- Purpose: it takes the current from one end of a row of three AA cells to a soldered lead. One contact touches a cell's plus; the same piece at the other end carries a coil spring for a cell's minus.
- Datum: the bay's end wall and its floor.
- Two plastic rails on the wall leave a slot 11.2 wide and 0.5 deep. They overlap the contact's edges by about 1 mm, stand 1.5 off the wall and are 2.9 high.
- The cell's axis is 7.3 above the floor; the door is 15 above it.
- A cell's plus may stand out by only 1.0 (IEC 60086), and the rails must not hold it off.
- Spring: 5.5 outside, 0.5 wire, pressing with about 7 N.
- The floor is 1.3 thick, with an opening 3.6 by 1.2 against the wall. The lead is soldered behind it.
- Up to 0.9 A. 200,000 a year.

The shortest plus decides the shape. The rails stand 1.5 mm off the wall, so a flat plate would leave a cell with a 1.0 mm plus hanging on them. An embossed pip 0.9 high brings the contact to 1.2 from the wall, only 0.3 behind the rails, and 0.7 of the plus is left over.

The pip is 2.6 across on top and 4.4 at its foot. The spring is 4.5 inside, so the same pip centres it for soldering, and one piece serves both ends.

I stamp it from 0.3 mm brass strip, which conducts and solders well, and nickel plate it. The plate is 11 wide and 11.5 high and slides down behind the rails. A tag 3.2 wide passes the floor and is bent over behind it, which locks the contact in. A 1 mm hole near the tag's end takes the lead. Free corners are rounded to 0.6.

CAD program (FreeCAD, mm):

```python
"""End contact, as fitted: y is the height above the bay's floor, z the distance from its end wall."""

import math
import FreeCAD as App
import Part
from FreeCAD import Vector

WALL = 1.2

TORSO_WALL = (WALL, 1.3)
CELL_W = 14.6
BAY_FLOOR = 7.3
CONTACT_T = 0.3
CONTACT_HIGH = 11.5
CONTACT_END = 11
TAG_WIDE = 3.2
TAG_BENT = 3.6
PIP_D = 2.6
PIP_HIGH = 0.9

REAR = 1
CONTACT_R = 0.6
TAG_ROOT = TORSO_WALL[REAR] - CONTACT_T  # straight, through the bay's floor; then a bend of one thickness' radius
TAG_HOLE, TAG_HOLE_D = 1.6, 1  # from the tag's end


def contact_pips(wide):
    """One on the axis of each cell: a plus rests on it, or a spring stands round it."""
    return [(u, CELL_W - BAY_FLOOR) for u in sorted({(wide - CONTACT_END) / 2, (CONTACT_END - wide) / 2})]


def contact_tag():
    """The tag, bent up from the foot of the plate."""
    inner, outer = CONTACT_T, 2 * CONTACT_T
    tip = outer + TAG_BENT

    def at(y, z):
        return Vector(-TAG_WIDE / 2, y, z)

    def bend(r):
        s = r * math.sqrt(0.5)
        return Part.Arc(at(-TAG_ROOT, outer - r), at(-TAG_ROOT - s, outer - s), at(-TAG_ROOT - r, outer)).toShape()

    profile = Part.Wire([
        Part.makeLine(at(0, 0), at(-TAG_ROOT, 0)),
        bend(outer),
        Part.makeLine(at(-TAG_ROOT - outer, outer), at(-TAG_ROOT - outer, tip)),
        Part.makeLine(at(-TAG_ROOT - outer, tip), at(-TAG_ROOT - inner, tip)),
        Part.makeLine(at(-TAG_ROOT - inner, tip), at(-TAG_ROOT - inner, outer)),
        bend(inner),
        Part.makeLine(at(-TAG_ROOT, CONTACT_T), at(0, CONTACT_T)),
        Part.makeLine(at(0, CONTACT_T), at(0, 0)),
    ])
    tag = Part.Face(profile).extrude(Vector(TAG_WIDE, 0, 0))
    corners = [e for e in tag.Edges if e.CenterOfMass.z > tip - 1e-3 and e.Length < TAG_WIDE / 2]
    tag = tag.makeFillet(CONTACT_R, corners)
    hole = Part.makeCylinder(TAG_HOLE_D / 2, 3 * CONTACT_T,
                             Vector(0, -TAG_ROOT - 3 * CONTACT_T, tip - TAG_HOLE), Vector(0, 1, 0))
    return tag.cut(hole)


wide = CONTACT_END

# All corners are rounded but the two at the root of the tag.
plate = Part.makeBox(wide, CONTACT_HIGH, CONTACT_T, Vector(-wide / 2, 0, 0))
corners = [e for e in plate.Edges if e.BoundBox.ZLength > CONTACT_T / 2]
plate = plate.makeFillet(CONTACT_R, corners)
plate = plate.fuse(contact_tag()).removeSplitter()

for u, v in contact_pips(wide):
    r = PIP_D / 2 + PIP_HIGH
    plate = plate.fuse(Part.makeCone(r, PIP_D / 2, PIP_HIGH, Vector(u, v, CONTACT_T)))
    plate = plate.cut(Part.makeCone(r, PIP_D / 2, PIP_HIGH, Vector(u, v, 0)))

result = plate.removeSplitter()
Part.show(result)
```
